Pick the on/off switch that a guitarist stamps on. It must switch three circuits at once and stay where it is put. Datum: the inside of the housing's top, on the switch's axis, z up.

Above are 2 mm of metal with a 12.2 mm hole and a 2 mm faceplate with a 12.5 mm hole. A nut on top needs at least 4 mm of thread and carries the load. Below the top, a 0.6 mm washer and a 2 mm nut set the height.

The lid is at z -27, and wires need 3 mm above it. A power socket's lugs start 14.5 mm to the right, and an audio plug passes 12.8 mm away on the far side.

The 10 mm button, flat out to 9 mm, has an 8 mm stem and stops on the bushing with 400 N. Dry indoor use; 3,000 a year.

Three circuits and a position that stays mean a latching three-pole changeover switch, bought complete, with an M12 x 0.75 bushing.

The bushing is 12 mm long. The case hangs 3 mm under the top, which leaves room for the back nut and its washer. Then come 4 mm of metal and faceplate, and 5 mm stands out for the top nut.

The bore is 8.1 mm for the 8 mm stem. The stopped button bears on the ring between 8.1 and 9 mm, about 12 mm², so 400 N gives 33 MPa, which is low for a metal bushing.

The case is 18 x 17 mm and 16 mm deep. It clears the power socket's lugs by 5.5 mm and the plug by 4.3 mm. Nine lugs in a 5.3 mm grid point down, 4 mm long, and end 4 mm above the lid, within reach of a soldering iron.

The part in CadQuery (millimetres):

```python
"""Footswitch. Here z 0 is the top of its case, 3 mm below the inside of the housing's top."""

import cadquery as cq

STOMP_THREAD = (12, 0.75, 12)
STEM_D = 8
CASE_H, LUG_L, LUG_PITCH = 16, 4, 5.3

switch = (
    cq.Workplane("XY")
    .circle(STOMP_THREAD[0] / 2)
    .extrude(STOMP_THREAD[2])
    .faces(">Z")
    .edges()
    .chamfer(0.4)
    .faces(">Z")
    .workplane()
    .hole(STEM_D + 0.1)
)

# case with nine lugs
case = cq.Workplane("XY").rect(18, 17).extrude(-CASE_H)
lugs = (
    cq.Workplane("XY", origin=(0, 0, -CASE_H))
    .rarray(LUG_PITCH, LUG_PITCH, 3, 3)
    .rect(2.2, 0.6)
    .extrude(-LUG_L)
)

result = switch.union(case).union(lugs)
```
